A plastic hook on the side of a lifting mast keeps a 4 kg stepladder in place. It must swing freely about 20 degrees by hand, although the screw through its pivot is fully tightened. Design the pivot piece between screw, hook and mast.

Measured outward from the mast's side face:
- The mast has an open slot, 8.2 mm wide, with an M8 nut in it.
- The hook is 12 mm thick, with a 14.3 mm bore.
- It sweeps over a handle plate and its washers, which stand 4.6 mm off the mast. The washer under the hook is 16 mm across and sits 57 mm above the pivot.
- A washer of 24 mm diameter lies under the screw's head and keeps the hook on.
- Load: a 20 N spring, which pulls up and rearward 9 mm outside the hook's outer face, and the ladder's jolts.
- Indoors, no regular greasing. 200 pieces a year.

The screw must clamp something solid while the hook stays loose, so this is a flanged steel sleeve that carries the whole clamping force. Turned from S235 bar in one chucking and zinc-plated, it gives the plastic hook a smooth journal that needs no grease.

The flange is 28 mm in diameter, wide enough to bridge the 8.2 mm slot and rest on both sides of it. At 6 mm thick it also holds the hook 1.4 mm clear of the handle's washers, which it needs because the hook doesn't stand square. Its 0.3 mm of play over 12 mm lets it lean 1 in 40 over the flange's edge, and the spring leans it toward the mast. At the washer's far edge, 65 mm from the pivot, it can so dip up to (65 - 13.5) / 40 = 1.3 mm. A 5 mm flange would leave only 0.4 mm, and the hook would rub there.

The sleeve is 14 mm in diameter, 0.3 mm less than the hook's bore, and stands 12.8 mm above the flange. The 12 mm hook so keeps 0.8 mm of end play once the washer is tight. An 8.5 mm bore passes the M8 screw, and the sleeve's end has a 0.5 mm chamfer to lead the hook on.

The model, in CadQuery:

```python
"""Hook bush."""

import cadquery as cq

HOOK_T = 12
HOOK_BUSH_D = 14
HOOK_BUSH_BORE = 8.5
HOOK_FLANGE_D = 28
HOOK_FLANGE_T = 6  # keeps the hook off the handle's washers, even when it leans
HOOK_END_PLAY = 0.8

HOOK_BUSH_L = HOOK_FLANGE_T + HOOK_T + HOOK_END_PLAY

# The flange lies across the mast's T-slot on z = 0
flange = cq.Workplane("XY").circle(HOOK_FLANGE_D / 2).extrude(HOOK_FLANGE_T).faces(">Z").edges().chamfer(0.5)
sleeve = cq.Workplane("XY").circle(HOOK_BUSH_D / 2).extrude(HOOK_BUSH_L).faces(">Z").edges().chamfer(0.5)
bore = cq.Workplane("XY").circle(HOOK_BUSH_BORE / 2).extrude(HOOK_BUSH_L)

result = flange.union(sleeve).cut(bore)
```
